Two gear shafts of a small servo turn in an aluminium deck, which is only 1.3 mm thick on one side of one of them, and each needs a bearing there; that makes 100,000 a year. The steel journals are 2.48 mm across, hardened and ground, and reach 1.4 mm below the deck's upper face. The holes in the deck are 4 mm. The worse shaft pushes sideways with 270 N at stall and turns at up to 200 rpm, the other at 900 rpm with less load, both in grease. The gears above must be carried 0.2 mm clear of the deck.

A hardened journal running straight in aluminium would wear it, so a phosphor bronze bush goes between. It is turned from bar, with seat and bore cut in one chucking so that they run true to each other.

The body is 1.25 mm long, which just stays inside the 1.3 mm deck. At 4.02 mm it is a press fit in the 4 mm hole, with a 0.15 mm chamfer to start it. The bore is turned to 2.51 mm. The press fit closes it by about half of the 0.02 mm interference, so that it comes to 2.5 mm in the deck, for 0.02 mm of play on the journal. Turned to 2.5 mm, it would leave only about 0.01 mm. At stall the pressure is about 270 / (2.48 x 1.25) = 87 MPa, and a third of that at the working load.

A flange of 5 mm diameter and 0.2 mm thickness stops the bush at its depth. It is also the thrust face that holds the gears off the deck.

The model, in CadQuery:

```python
"""Deck bush. The underside of its flange lies on z = 0."""

import cadquery as cq

SMALL_LEAD_IN = 0.15
PRESS = 0.02
BUSH_BORE = 2.5
DECK_BUSH_D, DECK_BUSH_L, FLANGE_D, FLANGE_T = 4, 1.25, 5, 0.2  # pressed into the deck up to its flange

flange = cq.Workplane("XY").circle(FLANGE_D / 2).extrude(FLANGE_T)
bush = (
    cq.Workplane("XY")
    .circle((DECK_BUSH_D + PRESS) / 2)
    .extrude(-DECK_BUSH_L)
    .faces("<Z")
    .edges()
    .chamfer(SMALL_LEAD_IN)
    .union(flange)
    .faces(">Z")
    .workplane()
    .hole(BUSH_BORE + PRESS / 2)  # the press fit closes it to BUSH_BORE
    .faces(">Z")
    .edges(cq.selectors.RadiusNthSelector(0))
    .chamfer(SMALL_LEAD_IN)
)

result = bush
```
